- The fixed foot of an outdoor pan-tilt camera head. It carries the pan shaft and shelters the slip ring. IP54.
- Datum: the foot's underside and the pan axis.
- Below: a 168 square flange, with four M5 countersunk screws coming up on a 120 circle.
- On top, at 56: the pan shaft's flange, 66 across, with four M4 threads on a 56 circle. It has a spigot of 26, 6 long. M4 × 16 screws reach it from below, through a 6 mm thick flange.
- Inside: a slip ring, 22 across and 35 long, hangs from a 44.5 flange with three M4 screws on a 35 circle. Its leads need room to bend.
- A service opening of 14 at the rear, under a flat cover of 38 × 32 with four M3 screws on 26 × 20.
- The turning cover's rim passes at height 59.
- People shove the head: 200 N, 208 above the foot. 100 a year.

Nearly every interface is round and shares the pan axis, so I turn the base from 6061 bar in two chuckings. Casting would need a pattern for only 100 a year.

The foot is 152 across and the room inside 88. That leaves a wall 32 thick at the bottom, with the 120 screw circle in its middle. The shove gives 200 N × 208 mm = 42 N m, which this wall takes easily. Outside, the body curves in to 110 at the top, so rain runs off.

The top web is 10 thick: with the shaft's 6 mm flange it uses up an M4 × 16 screw. Its 26 bore centres the shaft.

A flat cover can't seal on a curved wall. I mill one flat at the rear, leaning back 15 degrees, and drill the 14 opening through it. The M3 threads are blind, with at least 11 of wall behind the flat, so no cover screw opens the room to water. The seven screw holes in the top web do go through. The shaft's flange covers the slip ring's three, and it must be bedded in sealant. The shaft's own four run on through its flange into the open, so those screws need sealant on their threads too.

The model, in FreeCAD:

```python
"""Head base, about the pan axis, with its rear toward -y. z is the height above the ground: the foot's underside is at 660."""

import math
import FreeCAD as App
import Part
from FreeCAD import Vector

PEDESTAL_TOP = 628
MOUNT_T = 4
BUFFER = 20
FLANGE_T = 8
FLANGE_Z = PEDESTAL_TOP + MOUNT_T + BUFFER
BASE_Z, BASE_TOP, BASE_D, BASE_WAIST_D, BASE_TOP_D = FLANGE_Z + FLANGE_T, 716, 152, 138, 110
BASE_ROOM_D, BASE_WEB, BASE_PCD, BASE_FOOT = 88, 10, 120, 8
BASE_FLAT_Y = 64
BASE_FLAT_LEAN = 15
SERVICE_AT = (14, 25)
SERVICE_PITCH = (26, 20)
PAN_FLANGE_PCD = 56
PAN_SPIGOT_D = 26
SLIP_RING_PCD = 35
PITCH = {2.5: 0.45, 3: 0.5, 4: 0.7, 5: 0.8, 6: 1, 8: 1.25, 10: 1.5, 12: 1.75, 16: 2}
CLEAR = {3: 3.4, 4: 4.5, 5: 5.5, 6: 6.6, 8: 9, 10: 11}
X, Z = Vector(1, 0, 0), Vector(0, 0, 1)


def grid(x, y):
    return [(sx * x, sy * y) for sx in (1, -1) for sy in (1, -1)]


def circle_of(d, count, start=45):
    return [(d / 2 * math.cos(a), d / 2 * math.sin(a)) for a in (math.radians(start + k * 360 / count) for k in range(count))]


def holes(shape, places, way, d, depth):
    """Holes drilled from places along way."""
    for place in places:
        shape = shape.cut(Part.makeCylinder(d / 2, depth, place, way))
    return shape


def tapped(shape, places, way, d, depth):
    """Blind threads, drilled three pitches deeper."""
    shape = holes(shape, places, way, d, depth)
    return holes(shape, places, way, d - PITCH[d], depth + 3 * PITCH[d])


BASE_FLAT = App.Placement(Vector(0, -BASE_FLAT_Y, BASE_Z), App.Rotation(X, 90 - BASE_FLAT_LEAN))
SERVICE = BASE_FLAT * App.Placement(Vector(*SERVICE_AT, 0), App.Rotation())
SERVICE_SCREWS = grid(SERVICE_PITCH[0] / 2, SERVICE_PITCH[1] / 2)

web = BASE_TOP - BASE_WEB
side = Part.Arc(
    Vector(BASE_D / 2, 0, BASE_Z + BASE_FOOT),
    Vector(BASE_WAIST_D / 2, 0, (BASE_Z + BASE_FOOT + BASE_TOP) / 2),
    Vector(BASE_TOP_D / 2, 0, BASE_TOP),
).toShape()
rest = Part.makePolygon([Vector(x, 0, z) for x, z in (
    (BASE_TOP_D / 2, BASE_TOP), (PAN_SPIGOT_D / 2 + 0.5, BASE_TOP), (PAN_SPIGOT_D / 2, BASE_TOP - 0.5), (PAN_SPIGOT_D / 2, web),
    (BASE_ROOM_D / 2, web), (BASE_ROOM_D / 2, BASE_Z), (BASE_D / 2, BASE_Z), (BASE_D / 2, BASE_Z + BASE_FOOT),
)])
base = Part.Face(Part.Wire([side] + rest.Edges)).revolve(Vector(0, 0, 0), Z, 360)

# rear flat
behind = Part.makeBox(200, 200, 100, Vector(-100, -100, 0))
base = base.cut(behind.transformed(BASE_FLAT.toMatrix()))

inward = BASE_FLAT.Rotation.multVec(Vector(0, 0, -1))
base = holes(base, [SERVICE.Base], inward, 14, 20)  # service opening
base = tapped(base, [SERVICE.multVec(Vector(x, y, 0)) for x, y in SERVICE_SCREWS], inward, 3, 5.5)
base = tapped(base, [Vector(x, y, BASE_Z) for x, y in circle_of(BASE_PCD, 4)], Z, 5, 10)
base = holes(base, [Vector(x, y, BASE_TOP) for x, y in circle_of(PAN_FLANGE_PCD, 4)], Vector(0, 0, -1), CLEAR[4], BASE_WEB)
base = holes(base, [Vector(x, y, BASE_TOP) for x, y in circle_of(SLIP_RING_PCD, 3, 90)], Vector(0, 0, -1), 4, BASE_WEB)

result = base
Part.show(result)
```
